Bare mains pins stand beyond one flange of a transformer coil, and the output winding must not creep toward them. Please design the stop that keeps it back.

All distances run along the coil's axis from its middle toward those pins. The flange's face is at 12.7. A 0.8 mm mains wire rises against it, taking up the space from 11.85 outward, and must not be squeezed. The output winding needs the room up to 8.3 and may not pass 9.0.

The stop sits on a taped layer of 8.85 mm radius. The output winding beside it reaches 10.40, apart from a bulge on one side, and one tape will cover both. The turns press on it lightly as they are wound. Temperature reaches 130 °C. We build 200,000 transformers a year, with one stop in each.

The space between the output winding and the mains wire is 8.3 to 11.85, so 3.55 mm at most. A strip of 3 mm adhesive polyester tape fits, laid from 8.7 to 11.7. The winding then stops at 8.7, inside the 9.0 limit, with 0.4 mm spare for its turns, and the mains wire keeps 0.15 mm of air.

The strip is wound up on itself from 8.85 to 10.40 mm radius, level with the turns beside it. Lower, the covering tape would sag at the step and the last turn could ride over; higher, it would leave a ridge under the next layer.

Winding it in place needs no mould and no ring to thread over the flange, and the adhesive holds it against the turns. No wire crosses it, so it stays a plain ring.

The part in OpenSCAD (millimetres):

```openscad
// Secondary margin. Tape wound up level with the secondary; no lead crosses it.
// The coil's axis is Y, with +Y toward the mains pins; y = 0 is the face on their side, 11.7 from the coil's middle.

$fn = 96;

TUBE_D = 15.7;
WIRE_D = 0.8;
BUNDLE_D = 1.5;
MARGIN_W = 3;  // holds the secondary back from the mains pins; the primary's start rises behind it
TAPE_T = 0.15;
PLAY = 0.05;  // between a conductor and the wall or tape beside it

// Radii under and over the windings, away from the bulge
inner_floor = TUBE_D / 2;
inner_roof = inner_floor + WIRE_D + PLAY;
secondary_floor = inner_roof + TAPE_T;
secondary_roof = secondary_floor + BUNDLE_D + PLAY;

module margin() {
    rotate([90, 0, 0])
        linear_extrude(height = MARGIN_W)
            difference() {
                circle(r = secondary_roof);
                circle(r = secondary_floor);
            }
}

margin();
```
